Our floor robot finds its dock by infrared. Three receivers sit behind the front bumper and need a window that passes infrared but looks black.

Take the floor under the robot's centre as datum, in mm. The bumper's opening runs from x −84 to 84 and z 48 to 60, with 5 mm corner radii. There the bumper's outer face has a radius of 172.5 at the bottom and 171.6 at the top; its inner face, 169.3 and 168.8. The receivers look forward from y 155 at z 54, x −11, 0 and 11. Behind the bumper's inner face, 6.5 mm stays free at full travel. The window should continue the bumper's outer face without a step, and stay put when the bumper hits a chair leg. We need 60,000 a year.

PC passes infrared when tinted with the right dye, and it survives knocks. It is injection moulded as a curved piece that fills the opening and follows the bumper's outer cone, so there is no step for furniture to catch.

The opening's outline is taken 0.1 mm smaller all round and narrows outward by 0.6 degrees for draft. The gap stays under half a millimetre.

Behind the opening a flange 1.1 mm thick reaches 2.5 mm past each edge. The window goes in from behind and is glued there. A knock pushes it inward, against the glue, so the area matters: about 900 mm² round the rim. The flange uses 1.1 of the 6.5 mm of free room.

In front of the receivers the piece is about 4.1 mm thick, the bumper's wall plus the flange. The same inner cone runs right across, so they look through smooth faces without a step.

The model, in CadQuery:

```python
"""Bumper window. Dark, but clear to infrared."""

import cadquery as cq

SLIGHT = 0.6
BODY_R = 172.5
SEAM = 28.5
BUMPER_BULGE, BUMPER_FLANGE, BUMPER_TOP = 48, 71.5, 77.3
WINDOW_X, WINDOW_Z = 84, (48, 60)  # infrared window in the bumper

WIDTH, HEIGHT = 2 * WINDOW_X, WINDOW_Z[1] - WINDOW_Z[0]
MID_Z = sum(WINDOW_Z) / 2


def cone(r0, z0, r1, z1):
    return (
        cq.Workplane("XZ")
        .polyline([(0, z0), (r0, z0), (r1, z1), (0, z1)])
        .close()
        .revolve(360, (0, 0, 0), (0, 1, 0))
    )


def bumper_room(inside=0):
    """The cone of the bumper's inner face."""
    return cone(170 - inside, SEAM, 168.4 - inside, BUMPER_FLANGE)


pane_outline = cq.Sketch().rect(HEIGHT - 0.2, WIDTH - 0.2).vertices().fillet(4.9)
pane = (
    cq.Workplane("ZX", origin=(0, 143, MID_Z))
    .placeSketch(pane_outline)
    .extrude(37, taper=SLIGHT)
    .intersect(cone(BODY_R, BUMPER_BULGE, 170.4, BUMPER_TOP - 0.3))
)

flange = (
    cq.Workplane("ZX", origin=(0, 135, MID_Z))
    .rect(HEIGHT + 5, WIDTH + 5)
    .extrude(45)
    .edges("|Y")
    .fillet(7)
    .intersect(bumper_room())
)

result = pane.union(flange).cut(bumper_room(1.1))
```
